Eight of these, 410 mm apart, hold the two jaws of a portable hand sheet brake together. Datum: bend edge y = 0, sheet underside z = 0, y rearward. A sheet must enter by 480 mm.

- Lower jaw: a channel open to the rear, inside faces at y = 42, z = -42 and z = -85.4. It has 6.6 mm holes at y = 53 (top) and z = -72 (front).
- Rear rail: 46 mm square with 5 mm corner radii, front y = 532, top z = -42, with M6 threads 76 mm apart at y = 555.
- Clamp arms: inner faces 57 mm apart, on a 14 mm bush at (474, 66).
- Locking tube: on a 10 mm rod at (226, 130), in a 12 x 20 mm bush inside a 21.5 mm notch. Shut, its rear face stops at y = 234. Opened by 94 degrees, its top, 8 mm from the axis, needs a second stop.

The sheet prises all eight apart with 10.3 kN. Rain and grit. 16,000 a year.

Each frame takes 10.3 / 8 = 1.3 kN at the bend, 0.52 m ahead of the middle of the back, so about 0.67 kN m goes round the throat.

At 16,000 a year a die casting in A380 pays: a die at, say, EUR 100,000 adds about EUR 3 to each over two years. Ribs, foot and stops come with it. Only seats, bores and screw holes are machined, so the frames line up without fitting.

The throat ends in a 21 mm radius with a 7 mm rim, as the bending is greatest there. The web is 5 mm behind it and 4.5 mm elsewhere, between 5 mm flanges and mostly 3 mm ribs.

The body is 56 mm wide and clears each arm by 0.5 mm. Its tip narrows to a 20 mm lug inside the tube's notch. The shut tube lands on the wider tip below. The open tube lies on a 5 mm horn backed by a rib. The foot spreads to 94 mm to reach the rail's threads.

The part in CadQuery (millimetres):

```python
"""C-frame. The casting, milled for the bed (the lower jaw) and the rail, and bored for the arms' bush and the pivot rod.

Its x and y are the brief's y and z; its z lies along the brake, from the frame's middle.
"""

from math import acos, atan2, cos, degrees, radians, sin, tan
import cadquery as cq

M6 = 6
CLEARANCE = {M6: 6.6}
FRAME_WIDTH = 56
FRAME_TOP, FRAME_BOTTOM, FRAME_RELIEF = 138, -85, 1
FRAME_KNEE_Y, FRAME_CHIN_Y, FRAME_CROWN_Y = 170, 262, 444
FRAME_TIP_BOTTOM = 93
FRAME_NAPE = (538, 80)
FRAME_ANKLE = (73, -43)  # from behind the bed's seat the lower arm deepens to its knee
THROAT_CENTRE, THROAT_RADIUS = (463, 12), 21  # a sheet on the bed goes in by 480 mm
THROAT_FLOOR_SLOPE, THROAT_ROOF_SLOPE = 2, 13
FRAME_WINDOWS, FRAME_WINDOW_D = [(336, 112), (388, 112)], 28
FRAME_WEB, FRAME_FLANGE, FRAME_RIB = 4.5, 5, 3
BACK_WEB, THROAT_FLANGE, HEEL_RIB_THICK = 5, 7, 4  # round the throat
POCKET_RADIUS, POCKET_FILLET, LEAST_POCKET_AREA = 1.5, 0.8, 120
CAST_RADIUS = 2
OUTER_DRAFT, POCKET_DRAFT = 1, 1.5
SEAT_STOCK, FOOT_STOCK = 0.7, 1
RIB_CENTRE, RING_RIB_RADIUS, PIVOT_RIB_ANGLE = (454, 6), 70, 57
NOSE_RIB_Y, UPPER_RIB_Y, LOWER_RIB_Y, KEEL_RIB_Y = 66, 422, 447, 260
SPOKE_RIBS = [(72, 64), (49, 110), (25, 106), (0, 120), (-31, 90), (-66, 100)]  # angle and reach from the ring's centre
SEAT_FRONT, SEAT_REAR, SEAT_TOP = 42, 64, -42  # the bed's seat
SEAT_RUNOUT = 70
BED_BOLT_Y, BED_BOLT_Z, BED_BOLT_DEPTH = 53, -72, 14
BED_BOSS_D, BED_BOSS_LENGTH = 12, 17
FOOT_WIDTH, FOOT_THICK, FOOT_FLARE = 94, 5, 30  # the foot on the rear rail
FOOT_BOLT_X, FOOT_SPOT_D = 38, 14
FLARE_WAIST = (18, 34, 20)  # up the frame's back, from its middle, radius
LUG_WIDTH, LUG_RADIUS = 20, 10  # the lug for the locking tube
LUG_SLOPE = 25
LUG_STEP = (240, 119)  # from this corner the tip is no wider than the lug, and so clears the open locking tube
HORN_REACH, HORN_THICK, HORN_RAKE = 20, 5, 10  # the open locking tube lies on a horn behind each lug, so far from its pivot
HORN_RIB, HORN_RIB_SLOPE = 5, 20  # a rib over the web backs the horn against a locking tube that flies open
BED_BOTTOM, BED_WALL = -88, 4
RAIL_SIZE = 46
RAIL_FRONT = 532
RAIL_REAR, RAIL_TOP = RAIL_FRONT + RAIL_SIZE, BED_BOTTOM + RAIL_SIZE
RAIL_Y = RAIL_FRONT + RAIL_SIZE / 2
RAIL_SEAT_RADIUS = 4
FRAME_HEEL = (RAIL_REAR - RAIL_SEAT_RADIUS, RAIL_TOP - SEAT_STOCK)
HEEL_RIB = [(484, FRAME_BOTTOM + FRAME_RELIEF), (RAIL_FRONT, RAIL_TOP + 4), (559, 0)]  # it leads the back's thrust past the rail's notch
ARM_PIVOT = (474, 66)
BUSH_D = 14
LOCK_PIVOT, LOCK_SWING = (226, 130), 94
LOBE_RADIUS = 8
FRAME_TIP = LOCK_PIVOT[0] + LOBE_RADIUS
LOCK_NOTCH_WIDTH = LUG_WIDTH + 1.5
TIP_DRAFT = LOCK_NOTCH_WIDTH / 2 * tan(radians(OUTER_DRAFT))  # the locking tube stops on the drafted tip, each side of the lug
PIVOT_ROD_D = 10
DRY_BUSH_WALL = 1
LUG_BORE = PIVOT_ROD_D + 2 * DRY_BUSH_WALL
SIDES = (-1, 1)
UP = cq.Vector(0, 0, 1)


def step(start, angle, along, aside=0):
    """The point that lies so far along a slanted line, and so far to its left."""
    c, s = cos(radians(angle)), sin(radians(angle))
    return start[0] + along * c - aside * s, start[1] + along * s + aside * c


def outline(*corners):
    """A polygon whose corners with a third number are rounded to that radius."""
    points = [cq.Vector(*corner[:2]) for corner in corners]
    face = cq.Face.makeFromWires(cq.Wire.makePolygon(points, close=True))
    for u, v, *radius in corners:
        if radius:
            nearest = min(face.Vertices(), key=lambda vertex: (vertex.Center() - cq.Vector(u, v)).Length)
            face = face.fillet2D(radius[0], [nearest])
    return face.outerWire()


def drawn(wire, plane=cq.Plane.XY()):
    """An outline laid on a plane, ready to extrude."""
    return cq.Workplane(plane).add(wire.moved(cq.Location(plane))).toPending()


def bar_between(a, b, width):
    way = degrees(atan2(b[1] - a[1], b[0] - a[0]))
    return outline(step(a, way, 0, -width / 2), step(b, way, 0, -width / 2), step(b, way, 0, width / 2), step(a, way, 0, width / 2))


def frame_outline(tip=FRAME_TIP):
    """The casting at its parting plane, with stock on the seats."""
    lower, upper = THROAT_FLOOR_SLOPE, THROAT_ROOF_SLOPE
    throat = step(THROAT_CENTRE, (lower - upper) / 2, THROAT_RADIUS / sin(radians((lower + upper) / 2)))
    knee, chin = ((y, throat[1] + (throat[0] - y) * tan(radians(slope))) for y, slope in ((FRAME_KNEE_Y, -lower), (FRAME_CHIN_Y, upper)))
    front, low, high = SEAT_FRONT - SEAT_STOCK, FRAME_BOTTOM - SEAT_STOCK, SEAT_TOP + SEAT_STOCK
    tip -= TIP_DRAFT
    return outline(
        (front, low, 2), (SEAT_REAR, low, 4), (SEAT_RUNOUT, FRAME_BOTTOM + FRAME_RELIEF, 4), (RAIL_FRONT + SEAT_STOCK, FRAME_BOTTOM + FRAME_RELIEF, 3),
        (RAIL_FRONT + SEAT_STOCK, RAIL_TOP - SEAT_STOCK, RAIL_SEAT_RADIUS - SEAT_STOCK), (*FRAME_HEEL, 1), (*FRAME_NAPE, 40),
        (FRAME_CROWN_Y, FRAME_TOP, 45), (tip, FRAME_TOP, 2), (tip, FRAME_TIP_BOTTOM, 5), (*chin, 40), (*throat, THROAT_RADIUS), (*knee, 200),
        (*FRAME_ANKLE, 6), (SEAT_REAR, high, 2), (front, high, 2))


def foot_outline(inset=0):
    """With stock underneath, and on top for the spot faces."""
    front, rear = RAIL_FRONT + CAST_RADIUS + inset, RAIL_REAR - inset
    low, high = RAIL_TOP - FOOT_STOCK + inset, RAIL_TOP + FOOT_THICK + FOOT_STOCK - inset
    radius = CAST_RADIUS - inset
    return outline((front, low, radius), (rear, low, radius), (rear, high, radius), (front, high, radius))


def lug_outline(corners, inset=0):
    """The corners from the eye's underside round to its top, closed by the eye itself, and all of it inset."""
    ways = [degrees(atan2(b[1] - a[1], b[0] - a[0])) for a, b in zip(corners, corners[1:])]
    run = []
    for corner, before, after in zip(corners, ways[:1] + ways, ways + ways[-1:]):
        turn = (after - before + 180) % 360 - 180
        point = step(corner, before + turn / 2, 0, inset / cos(radians(turn / 2)))
        run.append((*point, *[r - (1 if turn > 0 else -1) * inset for r in corner[2:]]))
    low, high = cq.Vector(*run[0]), cq.Vector(*run[-1])
    edges = outline(*run).Edges()
    chord = min(edges, key=lambda edge: (edge.Center() - (low + high) * 0.5).Length)
    eye = cq.Edge.makeThreePointArc(high, cq.Vector(*step(LOCK_PIVOT, 180, LUG_RADIUS - inset)), low)
    return cq.Wire.assembleEdges([edge for edge in edges if edge is not chord] + [eye])


def frame_lug():
    """The eye for the pivot rod, and the horn that stops the locking tube; the underside runs into the tip with a fillet."""
    low, high = (step(LOCK_PIVOT, angle, LUG_RADIUS) for angle in (-90, 90 - LUG_SLOPE))
    tip, heel = FRAME_TIP - TIP_DRAFT, low[1] - 2 * CAST_RADIUS
    lean = 180 - LOCK_SWING
    gusset = radians(lean + LUG_SLOPE)
    root = step(LOCK_PIVOT, lean, (LUG_RADIUS + LOBE_RADIUS * cos(gusset)) / sin(gusset), -LOBE_RADIUS)
    face, back = (step(LOCK_PIVOT, lean, HORN_REACH, -LOBE_RADIUS - behind) for behind in (0, HORN_THICK))
    foot = (back[0] + (back[1] - FRAME_TOP) * tan(radians(HORN_RAKE)), FRAME_TOP)
    toe, sole = foot[0] + 2 * CAST_RADIUS, FRAME_TOP - FRAME_FLANGE / 2
    horn = [(tip + 1, sole), (toe, sole), (toe, FRAME_TOP), *[(*corner, CAST_RADIUS) for corner in (foot, back, face, root)]]
    crest = step(back, lean, -CAST_RADIUS / 2, CAST_RADIUS)
    tail = crest[0] + (crest[1] - sole) / tan(radians(HORN_RIB_SLOPE))
    corners = [low, (tip, low[1], CAST_RADIUS), (tip, heel), (tip + 1, heel), *horn, high]
    height = LUG_WIDTH / 2
    top = lug_outline(corners, height * tan(radians(OUTER_DRAFT))).moved(cq.Location((0, 0, height)))
    lug = cq.Workplane(obj=cq.Solid.makeLoft([lug_outline(corners), top], True))
    return lug.union(drawn(outline(crest, (crest[0], sole), (tail, sole))).extrude(HORN_RIB / 2, taper=OUTER_DRAFT))


def frame_pockets():
    """What lies between the flanges and the ribs, at the face of the frame. The rib round the throat runs on along the lower arm."""
    keel, fork = (step(RIB_CENTRE, angle, RING_RIB_RADIUS) for angle in (-90, degrees(acos((UPPER_RIB_Y - RIB_CENTRE[0]) / RING_RIB_RADIUS))))
    ribs = [(keel, (NOSE_RIB_Y, keel[1])), ((UPPER_RIB_Y, FRAME_TOP), fork), (ARM_PIVOT, step(ARM_PIVOT, PIVOT_RIB_ANGLE, RING_RIB_RADIUS))]
    ribs += [((y, FRAME_BOTTOM), (y, top)) for y, top in ((NOSE_RIB_Y, 0), (KEEL_RIB_Y, keel[1]), (LOWER_RIB_Y, 0))]
    ribs += [(RIB_CENTRE, step(RIB_CENTRE, angle, reach)) for angle, reach in SPOKE_RIBS]
    outer, inner = RING_RIB_RADIUS + FRAME_RIB / 2, RING_RIB_RADIUS - FRAME_RIB / 2
    ring = (
        cq.Workplane("XY")
        .moveTo(*step(RIB_CENTRE, -90, outer))
        .threePointArc(step(RIB_CENTRE, 45, outer), step(RIB_CENTRE, 180, outer))
        .lineTo(*step(RIB_CENTRE, 180, inner))
        .threePointArc(step(RIB_CENTRE, 45, inner), step(RIB_CENTRE, -90, inner))
        .close()
        .val()
    )
    sharp = cq.Sketch().face(frame_outline(FRAME_TIP + FRAME_RIB - FRAME_FLANGE).offset2D(-FRAME_FLANGE)[0])
    sharp.face(foot_outline(FRAME_WIDTH / 2 * tan(radians(OUTER_DRAFT))), mode="s")
    for a, b in ribs:
        sharp.face(bar_between(a, b, FRAME_RIB), mode="s")
    for a, b in zip(HEEL_RIB, HEEL_RIB[1:]):
        sharp.face(bar_between(a, b, HEEL_RIB_THICK), mode="s")
    sharp.face(ring, mode="s")
    sharp.push([THROAT_CENTRE]).circle(THROAT_RADIUS + THROAT_FLANGE, mode="s").reset()
    sharp.push([ARM_PIVOT]).circle(BUSH_D / 2 + FRAME_FLANGE, mode="s").reset()
    sharp.clean()
    pockets = [face for face in sharp if face.Area() > LEAST_POCKET_AREA]
    return [cq.Face.makeFromWires(face.outerWire().offset2D(-POCKET_RADIUS)[0].offset2D(POCKET_RADIUS)[0]) for face in pockets]


def pocket_core(pocket):
    """The die steel that forms one pocket: drafted, and rounded at its floor."""
    web = BACK_WEB if pocket.Center().x > THROAT_CENTRE[0] else FRAME_WEB
    depth = (FRAME_WIDTH - web) / 2
    mouth = pocket.outerWire()
    floor = mouth.offset2D(-depth * tan(radians(POCKET_DRAFT)), "intersection")[0]
    core = cq.Solid.makeLoft([mouth.moved(cq.Location((0, 0, FRAME_WIDTH / 2))), floor.moved(cq.Location((0, 0, web / 2)))], True)
    return cq.Workplane(obj=core.clean()).faces("<Z").edges().fillet(POCKET_FILLET)


BED_BOLT_SEATS = [cq.Plane.named("ZX", (BED_BOLT_Y, SEAT_TOP, 0)), cq.Plane.named("ZY", (SEAT_FRONT, BED_BOLT_Z, 0))]


def foot_flare():
    """The rear flange widens into the foot."""
    up_the_back = cq.Vector(*FRAME_NAPE) - cq.Vector(*FRAME_HEEL)
    back = cq.Plane(origin=(*FRAME_HEEL, 0), xDir=up_the_back, normal=UP)
    behind = cq.Plane(origin=(*FRAME_HEEL, 0), xDir=up_the_back, normal=up_the_back.cross(UP))
    start, end = FOOT_THICK, FOOT_THICK + FOOT_FLARE
    edge = outline((0, 0), (end, 0), (end, FRAME_WIDTH / 2 - 1), FLARE_WAIST, (start, FOOT_WIDTH / 2 - 1), (0, FOOT_WIDTH / 2 - 1))
    flange = outline((start, 0), (end, 0), (end, FRAME_FLANGE), (start, FRAME_FLANGE))
    flare = drawn(flange, back).extrude(FOOT_WIDTH / 2, taper=OUTER_DRAFT)
    return flare.intersect(drawn(edge, behind).extrude(2 * FRAME_FLANGE, both=True))


def frame_casting():
    """The die casting; it is drawn along z, which lies along the brake."""
    half = FRAME_WIDTH / 2
    casting = drawn(frame_outline()).extrude(half, taper=OUTER_DRAFT)
    for pocket in frame_pockets():
        casting = casting.cut(pocket_core(pocket))
    lug_step = (
        cq.Workplane("XY", origin=(LUG_STEP[0] - 1.5 * LUG_RADIUS, LUG_STEP[1] + 1.5 * LUG_RADIUS, LUG_WIDTH / 2))
        .sketch()
        .rect(3 * LUG_RADIUS, 3 * LUG_RADIUS)
        .vertices()
        .fillet(CAST_RADIUS / 2)
        .finalize()
        .extrude(half, taper=-POCKET_DRAFT)
    )
    casting = casting.cut(lug_step)
    casting = casting.union(drawn(foot_outline()).extrude(FOOT_WIDTH / 2, taper=OUTER_DRAFT))
    casting = casting.union(foot_flare()).union(frame_lug())
    on_the_rib = cq.Vertex.makeVertex(LUG_STEP[0] + HORN_THICK, FRAME_TOP + CAST_RADIUS, HORN_RIB / 2)
    rib_flank = min(casting.faces().vals(), key=lambda face: face.distance(on_the_rib))
    root = sorted(rib_flank.Edges(), key=lambda edge: edge.Length())[:-1]
    casting = casting.newObject(root).fillet(POCKET_FILLET)  # the root of the horn's rib
    for x, y in FRAME_WINDOWS:
        casting = casting.cut(cq.Workplane(obj=cq.Solid.makeCone(FRAME_WINDOW_D / 2, FRAME_WINDOW_D / 2 + 0.2, FRAME_WEB / 2, cq.Vector(x, y, 0))))
    casting = casting.mirror("XY", union=True)
    for seat in BED_BOLT_SEATS:
        boss = cq.Workplane(seat).circle(BED_BOSS_D / 2).extrude(-BED_BOSS_LENGTH)
        boss = boss.faces(cq.selectors.DirectionMinMaxSelector(seat.zDir, False)).edges().fillet(BED_BOSS_D / 2 - 0.5)
        casting = casting.union(boss)
    return casting


front, rear, low, high = SEAT_FRONT - BED_WALL, RAIL_REAR + BED_WALL, FRAME_BOTTOM - BED_WALL, SEAT_TOP + BED_WALL
bed_seat = outline((front, low), (SEAT_RUNOUT, low), (SEAT_RUNOUT, FRAME_BOTTOM), (SEAT_FRONT, FRAME_BOTTOM), (SEAT_FRONT, SEAT_TOP),
                   (SEAT_RUNOUT, SEAT_TOP), (SEAT_RUNOUT, high), (front, high))
rail_seat = outline((RAIL_FRONT, low), (rear, low), (rear, RAIL_TOP), (RAIL_FRONT, RAIL_TOP, RAIL_SEAT_RADIUS))
frame = frame_casting()
frame = frame.cut(drawn(bed_seat).extrude(FOOT_WIDTH, both=True))
frame = frame.cut(drawn(rail_seat).extrude(FOOT_WIDTH, both=True))
for pivot, bore in ((ARM_PIVOT, BUSH_D), (LOCK_PIVOT, LUG_BORE)):
    frame = frame.cut(cq.Workplane("XY").center(*pivot).circle(bore / 2).extrude(FRAME_WIDTH, both=True))
for seat in BED_BOLT_SEATS:
    frame = frame.cut(cq.Workplane(seat).circle(M6 / 2).extrude(-BED_BOLT_DEPTH))
for side in SIDES:
    foot_bolt = cq.Workplane("ZX", origin=(RAIL_Y, RAIL_TOP + FOOT_THICK, side * FOOT_BOLT_X))
    frame = frame.cut(foot_bolt.circle(CLEARANCE[M6] / 2).extrude(-FOOT_THICK - FOOT_STOCK))
    frame = frame.cut(foot_bolt.circle(FOOT_SPOT_D / 2).extrude(3 * FOOT_STOCK))

result = frame
```
